Design the floor of a robot's body, which sits on a narrow chassis. Millimetres: x from the centreline, alike on both sides; y back from the front axle.

- Body walls stand on its outline: x 122 at y -108; 197 from 33 to 432; 170 at 432; 126 at 580.
- Chassis supports with M6 threads: x 114 at y -60, 30, 95, 230, 365, 460; x 80 at 548. Those at y 95, 230 and 365 also hold the battery tray, which covers any opening.
- The chassis is open below within x 96.
- Must lift out: a plate 124 x 390, centred at y 230; gear motors 257 long, reaching x 84.
- M6 strap screws from above: x 84, y 47 and 413.
- Three 34 mm cable grommets: y 455, x 0 and 44.
- M4 screws: y 512, x -102, -46, -34, 46, 58, 100; mounts at x 62, y -60 and 0.

The deck's 900 N comes down the walls. Outdoors; 50 a year.

The walls stand up to 83 mm outboard of the supports, so the floor is a cantilever. Half the deck load, 450 N, bends it with 37 N m. Over the 400 mm straight side, 4 mm sheet sees 35 MPa; 2 mm would see 140 and sag eight times as far. So it is 4 mm S235, laser-cut flat and welded to the walls.

The hatch follows what has to come out. It is 136 x 396 mm for the plate, and widens to 176 mm over a length of 340 mm for the gear motors. It stays inside the chassis opening, so the seal around it is unbroken.

Holes for the chassis and tray screws are 6.6 mm. The strap screws get pressed-in nuts in 8.7 mm holes, since straps are opened often and nobody can hold a nut below. The M4 holes are tapped straight into the sheet, where 4 mm gives over five turns. The grommets' holes lie behind the hatch, close to the switchgear they serve.

CAD program (CadQuery, mm):

```python
"""Body floor."""

import cadquery as cq

THIN = 2
THICK = 4
CLEAR = {3: 3.4, 4: 4.5, 5: 5.5, 6: 6.6, 8: 9, 10: 11}  # ISO 273 medium
CLINCH = {4: (5.4, 7.9, 2), 6: (8.7, 11, 4)}  # self-clinching nuts: shank, body, height
BODY_FRONT = -108
BODY_REAR = 580
BODY_HALF = 197
BODY_PLAN = [(122, BODY_FRONT), (BODY_HALF, 33), (BODY_HALF, 432), (170, 432), (126, BODY_REAR)]
SEAT_X, BREATHER = 114, (80, 548)
BODY_SCREWS = [(s * SEAT_X, y) for s in (1, -1) for y in (-60, 30, 460)] + [(s * BREATHER[0], BREATHER[1]) for s in (1, -1)]
BATTERY_Y = 230
TRAY_SCREWS = [(s * SEAT_X, BATTERY_Y + dy) for s in (1, -1) for dy in (-135, 0, 135)]
HATCH, HATCH_WIDE = (68, 198), (88, 170)  # half sizes, under the tray: the driver plate lifts straight out, and each gear motor through the wide part
STRAP_X = 84
STRAP_HOLE = 183
STRAP_SCREWS = [(s * STRAP_X, BATTERY_Y + e * STRAP_HOLE) for s in (1, -1) for e in (-1, 1)]
UNIT_LUG = 6
SAFETY_RELAY, FUSE_BLOCK, MAIN_FUSE = ((-74, 512), (44, 60, 64)), ((6, 512), (68, 60, 30)), ((79, 512), (30, 60, 24))  # every fuse lies open under the lid
FLOOR_UNITS = [SAFETY_RELAY, FUSE_BLOCK, MAIN_FUSE]
FLOOR_TAPS = [(x + s * (size[0] / 2 + UNIT_LUG), y) for (x, y), size in FLOOR_UNITS for s in (1, -1)]
FLOOR_GROMMETS = [(44, 455), (0, 455), (-44, 455)]
BIG_GROMMET = (34, 24)
BOX_Y = -30
BOX_MOUNTS = [(u, v) for u in (-62, 62) for v in (-30, 30)]


def both_sides(*half):
    """The corners of a symmetric outline, from those of its +u half."""
    return [*half, *[(-u, v) for u, v in reversed(half)]]


def shifted(points, du=0, dv=0):
    return [(u + du, v + dv) for u, v in points]


def at_waist(edge):
    """Whether an upright edge stands at an inner corner of the body outline."""
    return abs(abs(edge.Center().x) - BODY_PLAN[3][0]) < 0.1


(half, end), (wide, reach) = HATCH, HATCH_WIDE
hatch = (
    cq.Workplane("XY", origin=(0, BATTERY_Y, 0))
    .rect(2 * half, 2 * end)
    .extrude(THICK)
    .union(cq.Workplane("XY", origin=(0, BATTERY_Y, 0)).rect(2 * wide, 2 * reach).extrude(THICK))
    .edges("|Z")
    .fillet(6)
)

floor = cq.Workplane("XY").polyline(both_sides(*BODY_PLAN)).close().extrude(THICK)
floor = floor.edges("|Z").filter(lambda e: not at_waist(e)).fillet(2 * THIN)
floor = floor.edges("|Z").filter(at_waist).fillet(THIN)

result = (
    floor.cut(hatch)
    .faces(">Z")
    .workplane(origin=(0, 0, 0))
    .pushPoints(BODY_SCREWS + TRAY_SCREWS)
    .hole(CLEAR[6])
    .pushPoints(STRAP_SCREWS)
    .hole(CLINCH[6][0])
    .pushPoints(FLOOR_GROMMETS)
    .hole(BIG_GROMMET[0])
    .pushPoints(FLOOR_TAPS + shifted(BOX_MOUNTS, 0, BOX_Y))
    .hole(4)
)
```
